On a dispensing robot's table stands a small box with a motor, a belt and two bearings that turn the work over. Its back and top are open and need a cover that comes off for belt service.

Take y back from the box's front face, z up from its base plate. Two side cheeks, each 9.5 mm thick, have their outer faces at x ±61. Their rear edges lie at y 163 and their top edges at z 160.8. At y 12 the cheeks step up to z 162, level with the front plate. In the rear edges are M3 threads at x ±56.2, z 15 and 140. The base plate reaches past the rear edges.

Glue drips and harness wires fall on it, and a hand may lean on the top with 50 N. The table moves at 600 mm/s, so nothing should catch a wire. Build rate: 300 a year.

One sheet with one fold covers both open sides. I use 1.21 mm DC01, laser-cut, folded and powder coated. That thickness also brings the top level with the front plate at z 162, so no edge stands up at the joint.

The sheet is 122 mm wide and ends flush with the cheeks. The back starts 1 mm above the base plate. The top stops 0.8 mm short of the step in the cheeks, which leaves room for the fold's tolerance and the coating. Between the cheeks this gap opens into the box: at 2 mm, a harness wire, 1.6 mm thick, could drop in and catch, and glue could drip in. With ± 0.5 mm on the folded length, the gap is 0.3 to 1.3 mm, too narrow for a wire, and a drop of thick silicone lies across it.

Four M3 screws in the back hold it. The top needs none if it presses on the cheeks' edges, but a fold ordered at 90° wouldn't ensure that. Folding holds about ± 1°, and 1° too open lifts the front edge by 150 x tan 1° = 2.6 mm, enough to catch a wire. I therefore order the fold at 89 ± 1°, so that the screws pull the top down onto the cheeks. The program draws it at 90°, as it sits when fitted. A hand's 50 N over the 103 mm between the cheeks gives 50 x 103 / 4 = 1,290 N mm. Spread over 100 mm of sheet, that is 1,290 / (100 x 1.21² / 6) = 53 MPa, which the steel takes without a dent.

CAD program (OpenSCAD, mm):

```openscad
// Unit hood. y 0 is the box's front face; z 0 lies 144 mm above the base plate, on the axis that turns the work.

$fn = 96;
eps = 0.01;

CLEARANCE_3 = 3.4;
TABLE_T = 8;
TABLE_Z = 178;
UNIT_T = 6;
BOX_Z = TABLE_Z + TABLE_T + UNIT_T;
BOX_TOP = 354;
BOX_HALF = 61;
BOX_DEPTH = 163;
CHEEK_T = 9.53;
SKIN_T = 1.21;
R_Z = 336;
PLATE_T = 12;
HOOD_BACK_Z = [-4, -129];

top = BOX_TOP - R_Z;
back = BOX_DEPTH + SKIN_T;
bottom = BOX_Z - R_Z + 1;
front = PLATE_T + 0.8;
bend_r = SKIN_T;  // inside radius of the fold

function both(half) = [-half, half];

// Points on an arc about c, from angle a to angle b
function arc(c, r, a, b, n = $fn / 4) =
    [for (i = [0:n]) let (t = a + (b - a) * i / n) c + r * [cos(t), sin(t)]];

// The section of the bent sheet, in (y, z)
module section() {
    c = [back, top] - (bend_r + SKIN_T) * [1, 1];
    polygon(concat(
        [[back, bottom]],
        arc(c, bend_r + SKIN_T, 0, 90),
        [[front, top], [front, top - SKIN_T]],
        arc(c, bend_r, 90, 0),
        [[back - SKIN_T, bottom]]
    ));
}

difference() {
    // the gap in front is too narrow for a harness wire; the fold is drawn as fitted, but ordered at 89 degrees, so that the top presses on the cheeks
    rotate([90, 0, 90])
        linear_extrude(height = 2 * BOX_HALF, center = true)
            section();

    for (x = both(BOX_HALF - CHEEK_T / 2), z = HOOD_BACK_Z)
        translate([x, back + eps, z])
            rotate([90, 0, 0])
                cylinder(d = CLEARANCE_3, h = SKIN_T + 2 * eps);
}
```
